- The inside of an anticlockwise drone blade. A second shot, of PA6 with 30% glass, is moulded over it and forms the blade's surface.
- Datum: the blade's pivot; x toward the tip, y toward the leading edge.
- Blade root: 14 mm thick, 34 wide and rounded, with a 10.25 mm pivot hole.
- Blade sections, as x: leading / trailing edge, thickness, twist. 60: 21 / -29, 12.5, 10°. 100: 30 / -52, 12, 17°. 150: 36 / -68, 11.5, 18°. 300: 31 / -56, 8.8, 13°. 480: 21 / -39, 5.2, 9.5°. The tip is at 650.
- Neither shot may be so thick that it forms voids.
- It must stay centred while the second shot flows round it.
- The finished blade pulls 6 kN at its pivot.
- 320,000 a year.

The blade is up to 14 mm thick, and nylon that thick shrinks into voids as it cools. I split the thickness: the core takes 40% of it and the second shot covers both faces. At the root that makes a 5.6 mm core under 4.2 mm on each side.

The core is PA6-GF30, the same as the skin, so the two shrink alike and can fuse. It follows the blade's camber and twist, starts 3 mm behind the leading edge, and ends 480 mm out, where the blade is thin enough for one shot. Outward it also covers less of the chord, since the trailing edge thins first.

Pairs of pips, 3.5 mm square, reach the blade's surface on both faces and hold the core in the middle of the second mould. Three pairs, 48, 185 and 435 mm from the pivot, would be too few. Halfway along the 250 mm between the outer two, the core is 38 mm wide and at most 3.3 thick, about 80 mm⁴. Even with both ends held fast and at 9 GPa, a difference of 0.1 bar between its faces would then bend it 0.38 × 250⁴ / (384 × 9000 × 80) = 5 mm, and the second shot is only 2.5 mm thick there. So the core has two rows of such pairs, 4 mm inside its front and back edges and 30 mm apart, from 20 to 470 mm out, and a third such row midway between them from 80 to 350 mm out, where the core is up to 57 mm wide and 10 bar would bend it over 1 mm between two rows alone. Then 10 bar bends it 0.1 mm at that place, and about 0.5 mm near its thin end. Since the blade thins toward both edges, the outer rows also keep the core from swinging about the mould's pivot pin. The pivot hole passes through it. The mould parts along the camber line.

CAD program (build123d, mm):

```python
"""Blade core ccw."""

import functools
import math
from build123d import *

PIVOT_R = 36
PIVOT_D = 10
ROOT_R = 17
ROOT_H = 14
ROTOR_D, ROOT_RAMP = 1372, (18, 46)
BLADE_ROWS = [(14, 16, -16, 13, 0, 1), (36, 16.5, -17.5, 13, 2, 0.9), (60, 21, -29, 12.5, 10, 0.5), (100, 30, -52, 12, 17, 0.15), (150, 36, -68, 11.5, 18, 0), (220, 35, -65, 10.4, 15.5, 0),
              (300, 31, -56, 8.8, 13, 0), (390, 26, -47, 7, 11, 0), (480, 21, -39, 5.2, 9.5, 0), (560, 15, -33, 3.8, 8.5, 0), (615, 7, -30, 2.8, 8, 0), (ROTOR_D / 2 - PIVOT_R, -10, -28, 1.8, 7.5, 0)]
CORE_SHARE, CORE_COVER = 0.4, 3  # moulded in two shots, a core and a skin, so that it has no voids
CORE_CHORDS = (0.91, 0.9, 0.8, 0.63, 0.58, 0.54, 0.49, 0.42, 0.35)  # how far back the core reaches in the inner sections
PIP_EDGE, CORE_PIPS = 4, {0: range(20, 471, 30), 7: range(80, 351, 30), 10: range(20, 471, 30)}  # rows of pips near the front edge, midway and near the back edge, by the point of the section; wider apart, they'd let the core bend
CUT = Mode.SUBTRACT
ALONG_Y = Plane.ZX  # sketch axes z, x


def outline(corners):
    """A face through (x, y) or (x, y, corner radius)."""
    points = [c[:2] for c in corners]
    turn = sum(a[0] * b[1] - a[1] * b[0] for a, b in zip(points, points[1:] + points[:1]))
    with BuildSketch() as sketch:
        Polygon(*(points if turn > 0 else points[::-1]), align=None)
        for x, y, r in (c for c in corners if len(c) > 2 and c[2] > 0):
            fillet(sketch.vertices().sort_by_distance((x, y, 0))[0], r)
    return sketch.face()


def rect(x0, x1, y0, y1, r=0):
    return [(x0, y0, r), (x1, y0, r), (x1, y1, r), (x0, y1, r)]


def square(w, h, r=0):
    return rect(-w / 2, w / 2, -h / 2, h / 2, r)


def prism(corners, z0, z1, draft=0, at=Plane.XY):
    """The outline at z0, extruded to z1, narrowing by the draft."""
    with BuildPart() as body:
        extrude(outline(corners), abs(z1 - z0), taper=draft)
    solid = body.solid() if z1 > z0 else body.solid().mirror(Plane.XY)
    return solid.moved(at.location * Pos(0, 0, z0))


def spun(profile, at=Plane.XY):
    """The profile (r, z) revolved about the plane's z."""
    with BuildPart() as body:
        revolve(Plane.XZ * outline(profile), Axis.Z)
    return body.solid().moved(at.location)


def posts(spots, d, z0, z1, draft=0, at=Plane.XY, mode=Mode.ADD):
    """Round bosses or cored holes, d across at z0 and narrowing to z1."""
    solid = spun([(0, z0), (d / 2, z0), (d / 2 - abs(z1 - z0) * math.tan(math.radians(draft)), z1), (0, z1)])
    add([solid.moved(at.location * Pos(x, y)) for x, y in spots], mode=mode)


def post(d, z0, z1, draft=0, at=Plane.XY, mode=Mode.ADD):
    posts([(0, 0)], d, z0, z1, draft, at, mode)


def blade_points(row, side, start=0, end=1):
    """Points of a section between two shares of its chord: side 1 the back, -1 the face, 0 the camber line."""
    x, lead, trail, thick, twist, full = row
    points = []
    for k in range(11):
        u = start + (end - start) * (k / 10) ** 2
        y = lead + (trail - lead) * u
        half = (thick - 0.9) / 2 * ((1 - full) * 3.5 * math.sqrt(u) * (1 - u) ** 2 + full * 2 * math.sqrt(u * (1 - u))) + 0.45 * u ** 0.3
        points.append(Vector(x, y, y * math.tan(math.radians(twist)) + 0.16 * (1 - full) * (lead - trail) * u * (1 - u) + side * half))
    return points


@functools.cache
def blade_form():
    """Lifts when it turns anticlockwise, seen from above; the root runs out into the shank."""
    with BuildPart() as part:
        sections = []
        for row in BLADE_ROWS:
            points = blade_points(row, 1)[:0:-1] + blade_points(row, -1)
            sections.append(Face(Wire([Edge.make_spline(points, parameters=list(range(len(points)))), Edge.make_line(points[-1], points[0])])))
        loft(sections)
        start, end = ROOT_RAMP
        plan = [(-ROOT_R, -ROOT_R, ROOT_R - 0.5), (start + 6, -ROOT_R, 20), (end, -12), (end, 12), (start + 6, ROOT_R, 20), (-ROOT_R, ROOT_R, ROOT_R - 0.5)]
        wedge = prism([(-ROOT_H / 2, -20), (-ROOT_H / 2, start, 20), (-1, end), (1, end), (ROOT_H / 2, start, 20), (ROOT_H / 2, -20)], -20, 20, at=ALONG_Y)
        add((prism(plan, 0, ROOT_H, 1) + prism(plan, 0, -ROOT_H, 1)) & wedge)
        post(PIVOT_D + 0.25, -ROOT_H, ROOT_H, mode=CUT)
    return part.part


def core_points(side, inset=0):
    """The core's sections, or lines that stop so far inside its front and back edges."""
    return [blade_points(row, side * CORE_SHARE, (CORE_COVER + inset) / (row[1] - row[2]), end - inset / (row[1] - row[2])) for row, end in zip(BLADE_ROWS, CORE_CHORDS)]


def pip_spots():
    """Where the pips stand on the camber line, between the sections."""
    lines, spots = core_points(0, PIP_EDGE), []
    for a, b in zip(lines, lines[1:]):
        x0, x1 = a[0].X, b[0].X
        spots += [a[k] + (b[k] - a[k]) * ((x - x0) / (x1 - x0)) for k, row in CORE_PIPS.items() for x in row if x0 <= x < x1]
    return spots


@functools.cache
def core_form():
    """Its pips centre the core in the second mould."""
    r = ROOT_R - CORE_COVER
    plan = [(-r, -r, r - 0.5), (ROOT_RAMP[0] + 6, -r, 3), (ROOT_RAMP[0] + 6, r, 3), (-r, r, r - 0.5)]
    with BuildPart() as part:
        add(prism(plan, 0, CORE_SHARE * ROOT_H / 2, 1) + prism(plan, 0, -CORE_SHARE * ROOT_H / 2, 1))
        loft([Face(Wire([Edge.make_spline(back[::2]), Edge.make_line(back[-1], face[-1]), Edge.make_spline(face[::2]), Edge.make_line(face[0], back[0])]))
              for back, face in zip(core_points(1), core_points(-1))], ruled=True)
        pip = prism(square(3.5, 3.5), 0, 10, 3) + prism(square(3.5, 3.5), 0, -10, 3)
        add([pip.moved(Pos(spot)) for spot in pip_spots()])
    return part.part


@functools.cache
def make_blade_core_ccw():
    with BuildPart() as part:
        add(core_form())
        add(blade_form(), mode=Mode.INTERSECT)
    return part.part


result = make_blade_core_ccw()
```
